We need a dark trim piece that looks like an air intake, for the nose of a small camera drone. No air has to pass.

It fills an opening in a 1.3 mm ABS wall. Measured from the centreline, the opening reaches about 14 mm to each side at the wall's inner face. It is 5.0 mm high in the middle and 3.8 mm at the ends. The wall is curved in plan with a radius of about 45 mm, and in the middle it leans back by about 10 degrees. The piece should sit slightly below the outer surface, so that it isn't knocked in a bag.

A 2.4 GHz aerial lies behind it and must not be screened. The only load is a fingertip. We build 100,000 drones a year, with one piece in each.

The aerial rules out metal, and the wall is ABS, so I mould the grille in black ABS, which glues to it. It is a strip 1.3 mm thick that follows the nose's curve and lean, with its face 0.35 mm below the surface. At 27.2 mm long, 4.6 mm high in the middle and 3.4 mm at the ends, it drops into the opening with a little room all round. But neither strip nor wall has a ledge to set that depth, and a loose strip can slip right through into the nose. So I have it glued in a nest of polyethylene, to which the glue doesn't hold: the shell lies in it nose down, a pad that stands up 0.35 mm into the opening holds the strip at its depth, and small ribs on the pad, 0.6 mm wide and 0.4 mm high, enter a few of the slots and keep it centred. A gap-filling glue is then run all round from inside, since a gap of 0.2 mm and more is too wide for solvent. Along the bottom it must stay within the gap, because the edge of the drone's lower shell comes up close behind the wall there.

As no air has to pass, the 15 slots are blind. They are 0.7 mm wide at a pitch of 1.5 mm and only 0.5 mm deep, which leaves a closed back of 0.8 mm. That back keeps dust out and ties the thin bars together against a fingertip. The slots shorten from 3 mm in the middle to about 2 mm at the ends, as the strip does. All of them run straight forward, so the mould needs no slides.

CAD program (FreeCAD, mm):

```python
"""Grille."""

import math
import FreeCAD as App
import Part
from FreeCAD import Vector

DRAFT = 1.5
SKIRT = 35.0
FORE_PLAN = [(0, -77.2, 45), (16, -71.8, 6), (27.8, -60.2, 6), (29.5, -38, 30), (29.5, -20.5, 1.5), (19.8, -7.6, 4), (14, -1.2, 4), (0, -0.4, 40)]
NOSE_LEAN = [6.0, 4.6, 0.8]  # how far the first three corners lie further back at the roof
GRILLE, GRILLE_SLOTS, GRILLE_PITCH = [(0, 43.1, 50), (13.6, 44, 0.3), (13.4, 47.4, 0.3), (0, 47.8, 60)], 15, 1.5


def both(half):
    """A whole outline from its half on the +x side."""
    return [*half, *((-p[0], *p[1:]) for p in reversed(half) if p[0])]


def oblong(x0, x1, y0, y1, r=0):
    return [(x0, y0, r), (x1, y0, r), (x1, y1, r), (x0, y1, r)]


def outline(points, inset=0.0, z=0.0):
    """The wire through corners (x, y, radius), moved inward by inset, at height z."""
    if sum(a[0] * b[1] - a[1] * b[0] for a, b in zip(points, points[1:] + points[:1])) < 0:
        points = points[::-1]
    corners, runs = [Vector(p[0], p[1], z) for p in points], []
    for k, corner in enumerate(corners):
        come, go = (corner - corners[k - 1]).normalize(), (corners[(k + 1) % len(corners)] - corner).normalize()
        turn = math.atan2(come.cross(go).z, come.dot(go))
        inward = Vector(0, 0, 1).cross(come + go).normalize()
        corner = corner + inward * (inset / math.cos(turn / 2))
        if points[k][2]:
            radius = max(points[k][2] - inset * math.copysign(1, turn), 0.2)
            reach, rise = radius * math.tan(abs(turn) / 2), math.copysign(radius / math.cos(turn / 2) - radius, turn)
            runs.append([corner - come * reach, corner + inward * rise, corner + go * reach])
        else:
            runs.append([corner])
    edges = []
    for run, following in zip(runs, runs[1:] + runs[:1]):
        if len(run) > 1:
            edges.append(Part.Arc(*run).toShape())
        edges.append(Part.LineSegment(run[-1], following[0]).toShape())
    return Part.Wire(edges)


def slope(height, draft=DRAFT):
    return abs(height) * math.tan(math.radians(draft))


def prism(points, z0, z1):
    """The outline seen from the front, reaching from y = -z0 to y = -z1."""
    body = Part.Face(outline(points, z=z0)).extrude(Vector(0, 0, z1 - z0))
    return body.rotated(Vector(0, 0, 0), Vector(1, 0, 0), 90)


def fore_walls(inset=0.0, low=25.0):
    """The upright sides of nose and cowl; the nose leans back."""
    high, sections = 66.0, []
    for z in (low, high):
        share = (z - SKIRT) / (high - SKIRT)
        plan = [(x, y + lean * share, r) for (x, y, r), lean in zip(FORE_PLAN, NOSE_LEAN + [0] * len(FORE_PLAN))]
        sections.append(outline(both(plan), inset + slope(high - SKIRT) * share, z))
    return Part.makeLoft(sections, True, True)


grille = prism(both(GRILLE), 66, 80)
grille = grille.common(fore_walls(0.35))  # the pad of the gluing nest holds the face at this depth
grille = grille.cut(fore_walls(0.35 + 1.3))
slot_floor = fore_walls(0.85)
for x in (GRILLE_PITCH * (k - (GRILLE_SLOTS - 1) / 2) for k in range(GRILLE_SLOTS)):  # the slots shorten toward the ends
    slot = prism(oblong(x - 0.35, x + 0.35, 44.1 + abs(x) / 16, 47.1 - abs(x) / 40), 66, 80)
    grille = grille.cut(slot.cut(slot_floor))

result = grille.removeSplitter()
Part.show(result)
```
